This part closes the lower end of an autoclave's chamber and holds the water that the heater boils. Datum: chamber axis and inside floor; x right, y rear.

- Joins a stainless shell of 300 mm bore and 2 mm wall, 66 mm above the floor, steam-tight for good.
- Heater: two 14 mm studs pass through at x = ±32 mm. Their 26 mm collars seal on the inside with O-rings and need a flat face; nuts pull from below.
- Drain port on the axis, sensor port at y = 40 mm. Each takes a stainless boss from below, 22 mm across with a 17.8 mm spigot.
- A heater cover stands inside on four legs at 138 mm radius, about 14 mm above the floor.
- Up to 0.26 MPa and 135 °C; 3.5 litres of water, spilt media, ethanol.
- The drain must take water from the lowest level.
- 1,500 a year.

A dished head carries pressure best, but the heater's seals need a flat floor. So the middle is flat, 110 mm across, and a 300 mm dish and a 30 mm knuckle lead up to the wall. The flat holds both heater collars and both bosses, which reach 51 mm from the axis. It is also the lowest level, so the drain sits in it.

The flat sets the thickness. As a plate free at its edge it sees 1.24 × 0.26 × 55² / 5² = 39 MPa at 5 mm, and about double at the edges of the holes. That is a low guide, for the dish leaves the flat at a tangent and gives its edge no firm support. Were the head flat right out to the knuckle, 127 mm from the axis, it would see 1.24 × 0.26 × 127² / 5² = 208 MPa. 304 yields at about 205 MPa cold, but at about 160 at 135 °C. Away from the holes the true stress lies between the two sums, and at their edges it is about double that, so the sums do not prove 5 mm: the head must be calculated as a whole, with its holes, before it is made. The shell's 2 mm is too thin in any case: the flat alone would reach 244 MPa even before the holes.

The head is drawn from a 304 disc. The knuckle is six times the thickness, which is gentle on the metal. The holes are made after drawing, so they stay round and in place. A straight wall of 28 mm above the knuckle keeps the weld to the shell out of the curve. A rim 5 mm thick right up to the weld would stand 3 mm proud of the 2 mm shell, and that step would load the weld unevenly. So the outside of the rim tapers over its last 12 mm, down to 2 mm at the weld. That is four times the step, where pressure-vessel practice asks for at least three. The taper is turned after drawing, and the bore runs on flush into the shell. The legs of the heater cover stand on the knuckle.

The model, in build123d:

```python
"""Bottom head."""

import math
from build123d import *

BORE_R = 150
HEAD_T = 5
SHELL_T, RIM_TAPER = 2, 12  # the rim thins to the shell's thickness over this length
FLOOR_Z = 234
HEAD_SEAM_Z = 300
FLAT_R, DISH_R, HEAD_KNUCKLE = 55, 300, 30
PORT_D = 18
HEATER_PITCH = 64
HEATER_STUD = 14
HEATER_RUN_Y = 40
ADD, CUT = Mode.ADD, Mode.SUBTRACT
BASE = (Align.CENTER, Align.CENTER, Align.MIN)
UP, DOWN = (0, 0, 1), (0, 0, -1)


def at(point, way=UP, across=None):
    """A place whose z axis points along way."""
    return Location(Plane(origin=point, z_dir=way, x_dir=across))


def rounds(d, length, points, way=UP, mode=ADD):
    with Locations([at(p, way) for p in points]):
        Cylinder(d / 2, length, align=BASE, mode=mode)


def holes(d, depth, points, way=UP):
    rounds(d, depth, points, way, CUT)


HEAD_KNUCKLE_Z = DISH_R - math.sqrt((DISH_R - HEAD_KNUCKLE) ** 2 - (BORE_R - HEAD_KNUCKLE - FLAT_R) ** 2)
STUDS = [(s * HEATER_PITCH / 2, 0) for s in (-1, 1)]
HEAD_HOLES = [(0, 0, PORT_D), (0, HEATER_RUN_Y, PORT_D), *[(*p, HEATER_STUD + 0.5) for p in STUDS]]


def head_form(out, top=HEAD_SEAM_Z - FLOOR_Z):
    """What the bottom head encloses, grown by out, but at the weld by no more than the shell's thickness."""
    centre, knuckle = Vector(FLAT_R, DISH_R), Vector(BORE_R - HEAD_KNUCKLE, HEAD_KNUCKLE_Z)
    blend, side = centre + (knuckle - centre).normalized() * (DISH_R + out), (BORE_R + out, HEAD_KNUCKLE_Z)
    with BuildPart() as form:
        with BuildSketch(Plane.XZ):
            with BuildLine():
                Polyline(side, (BORE_R + out, top - RIM_TAPER), (BORE_R + min(out, SHELL_T), top), (0, top), (0, -out), (FLAT_R, -out))
                RadiusArc((FLAT_R, -out), blend, -DISH_R - out)
                RadiusArc(blend, side, -HEAD_KNUCKLE - out)
            make_face()
        revolve(axis=Axis.Z)
    return form.part


with BuildPart() as head:
    add(head_form(HEAD_T))
    add(head_form(0), mode=CUT)
    for x, y, d in HEAD_HOLES:
        holes(d, HEAD_T, [(x, y, 0)], DOWN)

result = head.part
```
